Three LED modules form the upright sign of a guide robot. They need one support that places them behind the sign's window as a single unit. The datum is the centre of the window's rear face.

- Modules: 144 mm wide, 96 mm high, 14 mm deep, 170 g and 8 W each, stacked at a pitch of 96.2 mm. Their faces are to be 3 to 5 mm behind the window.
- Each module has two M3 threads in its back, at 60 mm right and 36 mm up from its centre, and diagonally opposite.
- A control board, 80 × 44 mm, stands 8 mm out of each module's back, with plugs that must stay in reach.
- The window is 172 mm wide, 328 mm high and 3 mm thick. Four 3.5 mm screws go through the window into the frame, on an 80 × 316 mm rectangle.
- The robot shakes as it drives.
- Yearly need: 20.

A hat section in 2 mm 5052 sheet suits this: two feet on the window, two short walls and a back. All four bends are parallel and the blank is a laser-cut rectangle with holes.

The back's inner face stands 18 mm from the window. With modules 14 mm deep, the LED faces end 4 mm behind it. Between the walls there are 292 mm for a stack of 288.4 mm, so the modules go in without forcing.

Each module has an opening of 96 × 56 mm behind it, which leaves 8 mm beside its control board and 6 mm above and below, and lets the heat out. The module screws get 3.4 mm holes.

The feet run out to 328 mm overall and have 4.2 mm holes. They press on the window's two ends, so the same four screws hold window and sign.

The model, in CadQuery:

```python
"""Sign carrier. The origin is the centre of the window's rear face; seen from behind, x points right and y up, and z points away from the window."""

import cadquery as cq

PANE = (172, 328)
PANE_HOLES = (80, 316)
MODULE, CARRIER_T, CARRIER_STEP = (144, 96, 14), 2, 18
SIDES = (1, -1)  # right and left, or up and down

MODULES = [(0, k * (MODULE[1] + 0.2)) for k in (1, 0, -1)]
MODULE_HOLES = [(60, 36), (-60, -36)]


def make_sign_carrier():
    end, wall = PANE[1] / 2, 3 * MODULE[1] / 2 + 4
    inner, top = wall - CARRIER_T, CARRIER_STEP + CARRIER_T
    carrier = (
        cq.Workplane("YZ")
        .polyline([
            (-end, 0), (-inner, 0), (-inner, CARRIER_STEP), (inner, CARRIER_STEP), (inner, 0), (end, 0),
            (end, CARRIER_T), (wall, CARRIER_T), (wall, top), (-wall, top), (-wall, CARRIER_T), (-end, CARRIER_T),
        ])
        .close()
        .extrude(MODULE[0] / 2, both=True)
    )

    # bent sheet, with an inner radius of one thickness at each corner
    for side in SIDES:
        for y, z, radius in [
            (inner, 0, 2 * CARRIER_T),
            (wall, CARRIER_T, CARRIER_T),
            (wall, top, 2 * CARRIER_T),
            (inner, CARRIER_STEP, CARRIER_T),
        ]:
            carrier = carrier.edges(cq.selectors.NearestToPointSelector((0, side * y, z))).fillet(radius)

    windows = (
        cq.Workplane("XY")
        .pushPoints(MODULES)
        .placeSketch(cq.Sketch().rect(96, 56).vertices().fillet(8))
        .extrude(30)
    )
    module_holes = (
        cq.Workplane("XY")
        .pushPoints([(mx + x, my + y) for mx, my in MODULES for x, y in MODULE_HOLES])
        .circle(3.4 / 2)
        .extrude(30)
    )
    pane_holes = cq.Workplane("XY").rarray(*PANE_HOLES, 2, 2).circle(4.2 / 2).extrude(5)
    return carrier.cut(windows).cut(module_holes).cut(pane_holes)


result = make_sign_carrier()
```
